Calf cover for a two-legged robot, 100 a year. Measure from the knee axis: x sideways, y back, z up.

Inside, two drives swing cranks with rod ends in planes square to y. The upper turns about z = −213 and reaches back to y = 80. The lower turns about z = −290; its rod end sweeps a radius of 48.5 between y = 54 and 67. The rods leave downward to the heel, and the foot pitches 45° toes down.

When the knee folds to 135°, the back of the thigh comes down to a plane through the knee axis, 25° behind the shin's own line.

The front cover ends at y = 14. Fixing points all face outward at y = 25 or 26: M3 threads in the frame at x = ±48, z = −141; M3 threads in two joining straps at x = ±54, z = −213; and tabs on the front cover at x = ±47, z = −312. Knocks are the only load.

Moving rods inside and a folding thigh outside leave a narrow band for the wall. The shape is free-form and the number small, so it is printed in PA12 powder and painted.

The calf is cut to a flat that leans 24.3° from the shin's line. The folded thigh stops at 25°, so about 0.7° remains, some 2.4 mm at 200 mm from the knee.

The wall is 2.5 mm. Where the lower rod end passes, it is relieved to a radius of 49.8, which clears the sweep by 1.3. Local thinning there costs less than a wider calf.

The lower edge rises from z = −410 at the sides to about −350 at the back, to leave the rods and the heel free.

Six screws enter from the sides, three on each: into the frame, the strap and the front cover's tab. The cover therefore comes off straight backward, with the drives left in place.

The model, in CadQuery:

```python
"""Shin back."""

import math
import cadquery as cq

M3_CLEAR = 3.4
KNEE_Z = 497


def facing(origin, normal, pin):
    """A plane, with its x toward the pin of a module or along a row of screws."""
    return cq.Plane(origin, pin, normal)


Y, Z = (0, 1, 0), (0, 0, 1)
CALF_DRIVE = facing((0, 42, -290), Y, Z)  # from the knee
BALL_W = 13
EYE_D = 21
CRANK, CRANK_T, CRANK_BOSS = 38, 8, 4  # the boss lifts a rod clear of the cranks
CHEEK_TAIL = (-19, 36, -96)
WALL = 2.5
SEAT, BOSS_D, SINK_D = 2, 10, 6.4  # under a cover screw's head; its boss and counterbore
SHIN = ((82, 47, -33, 66, 10, 2.5, 7), (130, 48, -37, 68, 10, 2.6, 7), (185, 52, -41, 76, 12, 2.8, 6), (240, 57, -45, 93, 15, 2.7, 6), (290, 61, -47, 105, 16, 2.6, 6),
        (330, 62, -47, 106, 16, 2.6, 6), (370, 60, -46, 94, 14, 2.7, 6), (412, 53, -43, 66, 8, 2.9, 6))
SHIN_TOP = ((-60, 385), (-42, 387), (-25, 392), (5, 399), (34, 405), (80, 409))
SHIN_ARCH = ((-60, 186), (-41, 180), (-28, 153), (-5, 113), (14, 93), (30, 87), (44, 92), (54, 120), (62, 142), (80, 150))
SHIN_SPLIT, CALF_FLAT = 14, 24.3  # the calf's flat leans by this angle from the knee's axis, so that the knee folds to 135
SHIN_MOUNTS, STRAP_MOUNTS = ([facing((way * x, y, z), (way, 0, 0), Z) for way in (1, -1) for y in (3, 25)] for x, z in ((48, -141), (54, -213)))
SHIN_TAB_MOUNTS = [facing((way * 47, 26, -312), (way, 0, 0), Z) for way in (1, -1)]


def side_view():
    """Sketches on it are in (y, z), and are extruded toward +x."""
    return cq.Workplane("YZ", origin=(-200, 0, 0))


def beyond(edge, rise):
    """All that lies on one side of a smooth edge through the points, right across the piece."""
    return (
        side_view()
        .spline(edge)
        .lineTo(edge[-1][0], edge[-1][1] + rise)
        .lineTo(edge[0][0], edge[0][1] + rise)
        .close()
        .extrude(400)
    )


def running(steps):
    """The running total of the steps, from 0."""
    run = [0]
    for step in steps:
        run.append(run[-1] + step)
    return run


def locate(run, s):
    """The step of a running total in which s lies, and the part of that step before it."""
    i = max(i for i, start in enumerate(run[:-1]) if start <= s)
    return i, (s - run[i]) / (run[i + 1] - run[i])


def row_at(rows, z):
    """The row at any height, on curves that pass through the given rows and never overshoot them."""
    k = max((i for i, row in enumerate(rows[:-1]) if row[0] <= z), default=0)
    h = rows[k + 1][0] - rows[k][0]
    t = min(max((z - rows[k][0]) / h, 0), 1)

    def slope(i, j):
        rates = [(b[j] - a[j]) / (b[0] - a[0]) for a, b in zip(rows[max(i - 1, 0):i + 1], rows[max(i - 1, 0) + 1:i + 2])]
        return rates[0] if len(rates) == 1 else 2 * rates[0] * rates[1] / sum(rates) if rates[0] * rates[1] > 0 else 0

    return [(1 + 2 * t) * (1 - t) ** 2 * rows[k][j] + t * (1 - t) ** 2 * h * slope(k, j) + t * t * (3 - 2 * t) * rows[k + 1][j] + t * t * (t - 1) * h * slope(k + 1, j) for j in range(1, len(rows[0]))]


def section(z, half, front, back, widest, full_front, full_back, count=20):
    """One closed section of a body, as four curves through evenly spaced points. Their paces alternate, so that a loft joins them one to one."""
    fine = []
    for k in range(241):
        c, s = math.cos(math.pi * k / 240), math.sin(math.pi * k / 240)
        n, depth = (full_back, back - widest) if c > 0 else (full_front, widest - front)
        r = (abs(c) ** n + abs(s) ** n) ** (-1 / n)
        fine.append(cq.Vector(s * r * half, widest + depth * c * r, z))
    run = running((b - a).Length for a, b in zip(fine, fine[1:]))
    spots = [locate(run, run[-1] * k / count) for k in range(1, count)]
    points = [fine[0], *(fine[i] + (fine[i + 1] - fine[i]) * t for i, t in spots), fine[-1]]
    ring = 2 * (points + [cq.Vector(-p.x, p.y, z) for p in points[-2:0:-1]])

    def way(k):
        return ((ring[k + 1] - ring[k - 1]) * 8 - (ring[k + 2] - ring[k - 2])) * (1 / 12)

    quarter = count // 2
    return cq.Wire.assembleEdges([
        cq.Edge.makeSpline(
            ring[k:k + quarter + 1],
            tangents=[way(k) * (1 / pace), way(k + quarter) * (1 / pace)],
            parameters=[float(pace * i) for i in range(quarter + 1)],
            scale=False,
        )
        for k, pace in zip(range(count // 4, 2 * count, quarter), (1, 2, 1, 2))
    ])


def skin(rows, wall=0.0):
    """The body through the rows; with wall, the room that lies so far inside it, which runs past the open ends."""
    bottom, top = rows[0][0] - bool(wall), rows[-1][0] + bool(wall)

    def inner(z):
        row = row_at(rows, z)
        near = [(row_at(rows, z + wall * math.sin(a)), wall * math.cos(a)) for a in (math.radians(k) for k in range(-85, 86, 5))]
        return [min(r[0] - w for r, w in near), max(r[1] + w for r, w in near), min(r[2] - w for r, w in near), *row[3:]]

    heights = [top - (top - bottom) * (k / 160) ** 2 for k in range(160, -1, -1)]
    sizes = [row_at(rows, z) for z in heights]
    run = running(math.hypot(z1 - z0, max(abs(v - u) for u, v in zip(a[:3], b[:3]))) for z0, z1, a, b in zip(heights, heights[1:], sizes, sizes[1:]))
    count = min(max(round(run[-1] / 16), 8), 26)
    spots = [locate(run, run[-1] * k / count) for k in range(count + 1)]
    levels = [heights[i] + (heights[i + 1] - heights[i]) * t for i, t in spots]
    loft = cq.Solid.makeLoft([section(z, *(inner(z) if wall else row_at(rows, z))) for z in levels])
    return cq.Workplane(obj=loft)


def lowered(rows, by):
    return tuple((z - by, *rest) for z, *rest in rows)


def calf_flat(inset):
    """What the calf's flat takes away, from a plane so far inside it."""
    slope = math.tan(math.radians(CALF_FLAT))
    return (
        side_view()
        .polyline([(80 * slope - inset, -80), (260 * slope - inset, -260), (200, -260), (200, -80)])
        .close()
        .extrude(400)
    )


def shin_shell():
    """From the knee's axis. The calf is flat where the thigh lands on it."""
    rows = lowered(SHIN, KNEE_Z)
    mounts = SHIN_MOUNTS + STRAP_MOUNTS + SHIN_TAB_MOUNTS

    # Keeps the cover's screw bosses out of its room.
    room = skin(rows, WALL).cut(calf_flat(WALL + 0.2))
    for mount in mounts:
        room = room.cut(cq.Workplane(mount).circle(BOSS_D / 2).extrude(90))

    cover = skin(rows).cut(calf_flat(0)).cut(room)

    # The counterbored holes of the cover's screws.
    for mount in mounts:
        cover = cover.cut(cq.Workplane(mount).workplane(offset=-SEAT - 0.5).circle(M3_CLEAR / 2).extrude(2 * SEAT + 1))
        cover = cover.cut(cq.Workplane(mount).workplane(offset=SEAT).circle(SINK_D / 2).extrude(90))

    cheek = (
        cq.Workplane(origin=(-200, CHEEK_TAIL[0] - 3, CHEEK_TAIL[2] - 0.5))
        .box(400, CHEEK_TAIL[1] - CHEEK_TAIL[0] + 6, 0.5 - CHEEK_TAIL[2], centered=False)
        .edges("|X")
        .fillet(6)
    )
    return (
        cover
        .cut(beyond([(y, z - KNEE_Z) for y, z in SHIN_TOP], 300))
        .cut(beyond([(y, z - KNEE_Z) for y, z in SHIN_ARCH], -300))
        .cut(cheek)
    )


back = cq.Workplane(origin=(-400, SHIN_SPLIT + 0.1, -2000)).box(800, 200 - SHIN_SPLIT - 0.1, 4000, centered=False)
eye = (
    cq.Workplane(CALF_DRIVE)
    .workplane(offset=CRANK_T + CRANK_BOSS)
    .circle((2 * CRANK + EYE_D + 2.6) / 2)
    .extrude(BALL_W)
)
cover = shin_shell().intersect(back).cut(eye)  # the wall is relieved where the lower rod's eye passes

result = cover
```
